A forearm splint of 4 mm MDF needs its raw edge covered beside the wrist, where sleeves and skin rub on it; ten covers are needed a year, half of them used the other way up. The straight edge to be covered is 25 mm long: at its front it meets the rear face of a crossbar, which stands 7.9 degrees off square to the edge, and at its rear the board's edge turns by 22.4 degrees and the next cover begins. A tray lies 2.5 mm below the board, and the use is indoors and dry.

The edge needs a soft skin and carries no load, so I use black cloth tape 0.5 mm thick, cut flat, folded round the board and stuck to both faces. Its legs reach 12 mm inward, which gives the glue 12 mm of width on each side and takes only 0.5 of the 2.5 mm above the tray.

The front end is cut parallel to the crossbar, 7.9 degrees off square. The rear end is mitred at 11.2 degrees, half the turn of the edge, so that the next piece meets it in one straight seam. The front end stops 0.3 mm short of the crossbar and the rear end 0.1 mm short of the seam, so the tape doesn't ride up on its neighbours. The fold stands 1 mm proud of the board's edge and has an outside radius of 1 mm, so no sharp corner faces the skin.

CAD program (FreeCAD, mm):

```python
"""Binding at wrist."""

import FreeCAD as App
import Part
from FreeCAD import Vector
from math import atan2, degrees, radians, sqrt, tan

WRIST_U = 7
BAR_U = -7
BAR_WALL_T = 3
BOARD_T = 4
BOARD_END = WRIST_U - BAR_WALL_T
BOARD_EDGE = [(BOARD_END, 52), (-32, 57), (-88, 42.5), (-185, 48), (-306, 65)]  # the elbow end
BINDING_W, BINDING_T, BINDING_GAP = 12, 0.5, 0.1


def outline(corners):
    """A face in the YZ plane through square corners (y, z, radius)."""
    points = [Vector(0, y, z) for y, z, _ in corners]
    bends = []
    for i, (_, _, radius) in enumerate(corners):
        p = points[i]
        to_last = (points[i - 1] - p).normalize() * radius
        to_next = (points[(i + 1) % len(points)] - p).normalize() * radius
        middle = p + (to_last + to_next) * (1 - sqrt(0.5))
        bends.append((p + to_last, middle, p + to_next))
    edges = []
    for i, (start, middle, end) in enumerate(bends):
        edges.append(Part.makeLine(bends[i - 1][2], start))
        if corners[i][2]:
            edges.append(Part.Arc(start, middle, end).toShape())
    return Part.Face(Part.Wire(edges))


def both_sides(edge):
    return edge + [(u, -v) for u, v in edge[::-1]]


def binding_edge(k):
    """Edge k of the board, from the wrist round to the elbow: its length, and its two mitres."""
    corners = [Vector(u, v, 0) for u, v in both_sides(BOARD_EDGE)]
    aim = lambda j: degrees(atan2((corners[j + 1] - corners[j]).y, (corners[j + 1] - corners[j]).x))
    bend = lambda j: (aim(j) - aim(j - 1) + 180) % 360 - 180
    start = corners[k] + (corners[1] - corners[0]) * ((BOARD_END - BAR_U + 0.2) / (corners[0].x - corners[1].x) * (k == 0))
    return (corners[k + 1] - start).Length, bend(k) / 2 if k else aim(0) - 180, bend(k + 1) / 2


k = 0

length, first, last = binding_edge(k)
inner, outer, back = BOARD_T / 2, BOARD_T / 2 + BINDING_T, -2 * BINDING_T
section = [(BINDING_W, outer, 0), (back, outer, 2 * BINDING_T), (back, -outer, 2 * BINDING_T), (BINDING_W, -outer, 0),
           (BINDING_W, -inner, 0), (-BINDING_T, -inner, BINDING_T), (-BINDING_T, inner, BINDING_T), (BINDING_W, inner, 0)]
channel = outline(section).extrude(Vector(length + 2 * BINDING_W, 0, 0))
channel.translate(Vector(-BINDING_W, 0, 0))

# the space between the two mitres
low, high, bottom = back - 1, BINDING_W + 1, -outer - 1
first_x = lambda y: BINDING_GAP + y * tan(radians(first))
last_x = lambda y: length - BINDING_GAP - y * tan(radians(last))
between = Part.Face(Part.makePolygon([
    Vector(first_x(low), low, bottom),
    Vector(last_x(low), low, bottom),
    Vector(last_x(high), high, bottom),
    Vector(first_x(high), high, bottom),
    Vector(first_x(low), low, bottom),
])).extrude(Vector(0, 0, -2 * bottom))

result = channel.common(between)
Part.show(result)
```
